Grit and spray ruin keyways. We need a cover for the key lock on a tool box latch, one that can't be lost and that a thumb can flip aside. 12,000 a year.

Take the lock's axis and the latch's face as origin. The lock's head is 26 mm across and stands 8 mm out, with a 2 mm rounded edge. The handle's recess has its wall 16.5 mm above the axis, with a 5 mm rounded edge in front of it, so stay below that wall. Nothing may stand more than 16 mm out.

The face is 2 mm stainless steel. It has one slot for you, 2.4 wide and 7.6 high, centred 18.6 mm to the left of the axis; water must not pass through it. The cover has to swing at least 90 degrees to let the key in, thousands of times, in sun, frost and road salt.

If the cover is soft, it can be its own seal, hinge and fastener. I mould it in one piece from TPE of Shore 65 A.

The cup is 31.5 mm across and 11.5 high. Its bore is smaller than the lock's head, by 0.15 mm at the mouth and 0.6 at the roof, so it grips and seals by itself.

A strap 8 wide and 1.6 thick joins it to the latch. Bending 90 degrees over its free 6 mm stretches the outer skin by about 20%, which this rubber stands.

The strap ends in a 2.8 x 8 peg, 0.4 mm too large for the slot both ways, so it plugs it. A tapered barb goes in first and overlaps the steel's back by 0.8 mm on one side.

Opposite the strap, a tab reaches 25.5 mm from the axis, with small raised pips for the thumb. The mould parts under this tab, and a slide forms the strap's foot and barb.

CAD program (CadQuery, mm):

```python
"""Lock cap. Grips the lock's head; its strap is the hinge, and is barbed into the pan."""

import math
import cadquery as cq

PAN_T = 2
DRAFT = 1.5
LOCK_HEAD_D = 26
CAP_D, CAP_H, CAP_LIFT, CAP_CROWN, CAP_EDGE = 31.5, 11.5, 0.3, 0.5, 1
TAB_REACH, TAB_W, TAB_SLANT, TAB_Z, TAB_T = 25.5, 11, 24, 7, 3
PIP, PIP_H, PIP_PITCH, PIP_X, PIP_ROWS = 1.5, 0.7, 3, 17, (6, 4, 2)
STRAP_X, STRAP_W, STRAP_T, STRAP_FOOT = -18, 8, 1.6, 1
CAP_TOP, CAP_BORE = 3, LOCK_HEAD_D - 0.6
PEG_T = 2.8
BARB = 0.6
BARB_L = 3
PEG_X = STRAP_X + (STRAP_T - PEG_T) / 2

rim, bore, roof, lean = CAP_D / 2, CAP_BORE / 2, CAP_H - CAP_TOP, math.tan(math.radians(DRAFT))
root = rim * math.sin(math.radians(TAB_SLANT))
root_w = TAB_W / 2 + (TAB_REACH - root) * math.tan(math.radians(TAB_SLANT))
outer, inner, peg = STRAP_X - STRAP_T / 2, STRAP_X + STRAP_T / 2, PEG_X - PEG_T / 2

# The crown is a shallow dome, level at the axis
shoulder, shoulder_z = rim - lean * CAP_TOP, CAP_H - CAP_CROWN
crown_r = (shoulder**2 + CAP_CROWN**2) / (2 * CAP_CROWN)
crown_mid = (shoulder / 2, CAP_H - crown_r + math.sqrt(crown_r**2 - (shoulder / 2) ** 2))

cap = (
    cq.Workplane("XZ")
    .moveTo(0, roof)
    .lineTo(bore, roof)
    .lineTo(bore + lean * roof, CAP_LIFT)
    .lineTo(rim - lean * TAB_Z, CAP_LIFT)
    .lineTo(rim, TAB_Z)
    .lineTo(shoulder, shoulder_z)
    .threePointArc(crown_mid, (0, CAP_H))
    .close()
    .revolve(360, (0, 0), (0, 1))
    .edges(cq.selectors.BoxSelector((-1, -1, shoulder_z - 0.1), (1, 1, shoulder_z + 0.1)))
    .fillet(CAP_EDGE)
)

tab = (
    cq.Workplane("XY", origin=(0, 0, TAB_Z))
    .polyline([(root, -root_w), (TAB_REACH, -TAB_W / 2), (TAB_REACH, TAB_W / 2), (root, root_w)])
    .close()
    .extrude(TAB_T)
    .edges("|Z and >X")
    .fillet(CAP_EDGE)
    .cut(cq.Workplane("XY", origin=(0, 0, TAB_Z)).circle(LOCK_HEAD_D / 2).extrude(TAB_T))
)
cap = cap.union(tab)

for column, rows in enumerate(PIP_ROWS):
    pips = (
        cq.Workplane("XY", origin=(PIP_X + column * PIP_PITCH, 0, TAB_Z + TAB_T))
        .rarray(PIP_PITCH, PIP_PITCH, 1, rows)
        .box(PIP, PIP, PIP_H, centered=(True, True, False))
    )
    cap = cap.union(pips)

strap = (
    cq.Workplane("XZ")
    .polyline([
        (-LOCK_HEAD_D / 2, TAB_Z + TAB_T),
        (outer, TAB_Z + TAB_T),
        (outer, STRAP_FOOT),
        (peg - BARB, STRAP_FOOT),
        (peg - BARB, 0),
        (peg, 0),
        (peg, -PAN_T),
        (peg - BARB, -PAN_T),
        (peg + 2 * BARB, -PAN_T - BARB_L),
        (inner, -PAN_T - BARB_L),
        (inner, TAB_Z),
        (-LOCK_HEAD_D / 2, TAB_Z),
    ])
    .close()
    .extrude(STRAP_W / 2, both=True)
    .edges("|Y and >Z")
    .edges("<X")
    .fillet(TAB_T)
)

result = cap.union(strap)
```
